An actuator's screw drives a greased plastic Tr12x3 nut at up to 900 rpm, with 150 N and 0.19 N m in work, 450 N and 0.51 N m in a jam, pushing or pulling. From the rear face of its 8x19x6 ball bearing, z forward: the bearing fills z=0 to 6 and takes all thrust; a gear with an 8 mm bore and a flat 3.05 mm from the axis fills z=-9 to 0 and is held by an 8 mm circlip; a 6 mm bush supports the tail from z=-19.5 to -13.5. The nut's thread works between z=14 and 351, where a guide ring, 8.15 mm bore and 7 mm long, is clamped by an M4 screw and washer. Make 20,000 a year.

A plastic nut wears according to the flanks it runs on, so the thread is rolled, which burnishes them. The bar is 10.5 mm, the pitch diameter, and rolling raises the crests to 12 mm. Its unrolled end, 7 mm long, is the shoulder on the bearing's inner ring.

Only the ends are cut. The bearing journal is 8 k6 and the gear's seat 7.94 mm, with a flat at 3.0 mm. The tail is 5.92 mm, loose enough for a bush that sits in another housing part. The circlip's groove has about 3.2 mm² of shoulder beside the flat, so a 450 N pull makes 140 MPa, acceptable for C45.

As a column with the nut far out, the 8.5 mm core buckles at π² x 210,000 x 256 / 340² = 4,600 N, ten times the jam load. The tip's seat is 6.8 mm long, 0.2 mm short of the guide, so the washer clamps.

The part in FreeCAD (millimetres):

```python
"""Lead screw."""

import math
import FreeCAD as App
import Part
from FreeCAD import Vector

STROKE = 300
OVERTRAVEL = 4.5  # from each end of the stroke to its hard stop; the unloaded motor coasts 3
LEAD_IN = 0.3
OUTPUT_W = 4
HUB_L = 5
CLIP_PLAY = 0.1
GEAR_BORE = 8
GEAR_FLAT = 3.05  # from the axis
COVER_AT = 13.5
COVER_DEPTH = 13.6
GASKET_GAP = 0.4
PLATE_AT = COVER_AT + COVER_DEPTH + GASKET_GAP
PLATE_T = 5
PLATE_FRONT_AT = PLATE_AT + PLATE_T
COLLAR_L = 9
BEARING_BORE = 8
BEARING_W = 6
SHAFT_GROOVE_D = 7.6
SHAFT_GROOVE_W = 0.9
BUSH_BORE = 6
OUTPUT_AT = PLATE_FRONT_AT - HUB_L - OUTPUT_W
LEAD, SCREW_D, SCREW_ROOT_D, FLANK_ANGLE = 3, 12, 8.5, 15  # Tr12x3 to ISO 2904
FLANK_PLAY = 0.1
PITCH_R = (SCREW_D - LEAD / 2) / 2
NUT_AT = PLATE_FRONT_AT + COLLAR_L + OVERTRAVEL
NUT_BLOCK_L = 15
NUT_SPIGOT_L = 18
ROD_AT = NUT_AT + NUT_BLOCK_L
TIP_GUIDE_AT = ROD_AT + NUT_SPIGOT_L + STROKE + OVERTRAVEL
TIP_GUIDE_L = 7
TIP_SEAT_D, TIP_SEAT_L = 8, TIP_GUIDE_L - 0.2  # short of the guide, so that the washer clamps it
M4 = 4
M4_DRILL = 3.3
TIP_TAP_DEPTH = 8.5
TIP_DRILL_DEPTH = 11
SCREW_AT = COVER_AT
TAIL_D, TAIL_L = BUSH_BORE - 0.08, 7  # its play takes up the cover's position tolerance
GEAR_SEAT_D, JOURNAL_D = GEAR_BORE - 0.06, BEARING_BORE + 0.005  # the journal is 8 k6
BAR_D, RUNOUT_L = 2 * PITCH_R, 7  # the thread is rolled up out of the bar, whose plain end is the bearing's shoulder
SCREW_FLAT = GEAR_FLAT - 0.05
CLIP_Z = OUTPUT_AT - CLIP_PLAY - SCREW_AT  # places along the screw, from its tail
JOURNAL_Z = PLATE_FRONT_AT - SCREW_AT
SHOULDER_Z = JOURNAL_Z + BEARING_W
THREAD_FROM = SHOULDER_Z + RUNOUT_L
THREAD_TO = TIP_GUIDE_AT - SCREW_AT
SCREW_L = THREAD_TO + TIP_SEAT_L


def slope(angle):
    return math.tan(math.radians(angle))


def outline(*profile):
    """The closed wire through the points (radius, z), in the xz plane."""
    points = [Vector(r, 0, z) for r, z in profile]
    return Part.makePolygon(points + points[:1])


def turned(*profile):
    """A solid of revolution about z through the points (radius, z)."""
    return Part.Face(outline(*profile)).revolve(Vector(0, 0, 0), Vector(0, 0, 1), 360)


def bore(d, mouth, *steps, lead_in=LEAD_IN):
    """The room of a hole with a chamfered mouth at z = mouth; steps are the (diameter, z) of its wall from there on."""
    way = math.copysign(1, steps[-1][1] - mouth)
    return turned((0, mouth), (d / 2 + lead_in, mouth), (d / 2, mouth + way * lead_in), *[(size / 2, z) for size, z in steps], (0, steps[-1][1]))


def thread_turn():
    """One right-hand turn of the screw's Tr12x3 groove, centred on z = 0 at +x."""
    inner_r, outer_r = SCREW_ROOT_D / 2, SCREW_D / 2 + 0.3
    inner, outer = ((LEAD + 2 * FLANK_PLAY) / 4 + (r - PITCH_R) * slope(FLANK_ANGLE) for r in (inner_r, outer_r))
    groove = Part.BRepOffsetAPI.MakePipeShell(Part.makeHelix(LEAD, LEAD, PITCH_R))
    groove.setBiNormalMode(Vector(0, 0, 1))
    groove.add(outline((inner_r, -inner), (outer_r, -outer), (outer_r, outer), (inner_r, inner)))
    groove.build()
    groove.makeSolid()
    return groove.shape()


def tail_profile():
    """(radius, z) from the tail: bush journal, gear seat, bearing journal, shoulder."""
    tail, seat, journal = TAIL_D / 2, GEAR_SEAT_D / 2, JOURNAL_D / 2
    return [
        (tail - 0.5, 0), (tail, 0.5), (tail, TAIL_L), (seat - 0.4, TAIL_L), (seat, TAIL_L + 0.4), (seat, JOURNAL_Z - LEAD_IN), (journal, JOURNAL_Z),
        (journal, SHOULDER_Z), (BAR_D / 2, SHOULDER_Z),
    ]


def tip_profile():
    """(radius, z) on from the thread's crest: its chamfer and the seat of the tip guide."""
    tip = TIP_SEAT_D / 2
    return [(SCREW_D / 2, THREAD_TO - 1), (SCREW_D / 2 - 1, THREAD_TO), (tip, THREAD_TO), (tip, SCREW_L - LEAD_IN), (tip - LEAD_IN, SCREW_L)]


screw = turned((0, THREAD_FROM), (SCREW_D / 2, THREAD_FROM), *tip_profile(), (0, SCREW_L)).rotated(Vector(0, 0, 0), Vector(0, 0, 1), -90)
turns = round((THREAD_TO - THREAD_FROM) / LEAD) + 2
turn = thread_turn()
screw = screw.cut([turn.translated(Vector(0, 0, THREAD_FROM + (k - 1) * LEAD)) for k in range(turns)])

tail = turned((0, 0), *tail_profile(), (BAR_D / 2, THREAD_FROM), (0, THREAD_FROM)).rotated(Vector(0, 0, 0), Vector(0, 0, 1), -90)
screw = screw.fuse(tail)

clip_groove = turned((SHAFT_GROOVE_D / 2, 0), (SCREW_D, 0), (SCREW_D, SHAFT_GROOVE_W), (SHAFT_GROOVE_D / 2, SHAFT_GROOVE_W))
screw = screw.cut(clip_groove.translated(Vector(0, 0, CLIP_Z - SHAFT_GROOVE_W)))
screw = screw.cut(Part.makeBox(SCREW_D, SCREW_D, JOURNAL_Z + LEAD_IN, Vector(-SCREW_D / 2, SCREW_FLAT, 0)))
tapped = SCREW_L - TIP_TAP_DEPTH
screw = screw.cut(bore(M4, SCREW_L, (M4, tapped), (M4_DRILL, tapped), (M4_DRILL, SCREW_L - TIP_DRILL_DEPTH), lead_in=0.2))

result = screw
Part.show(result)
```
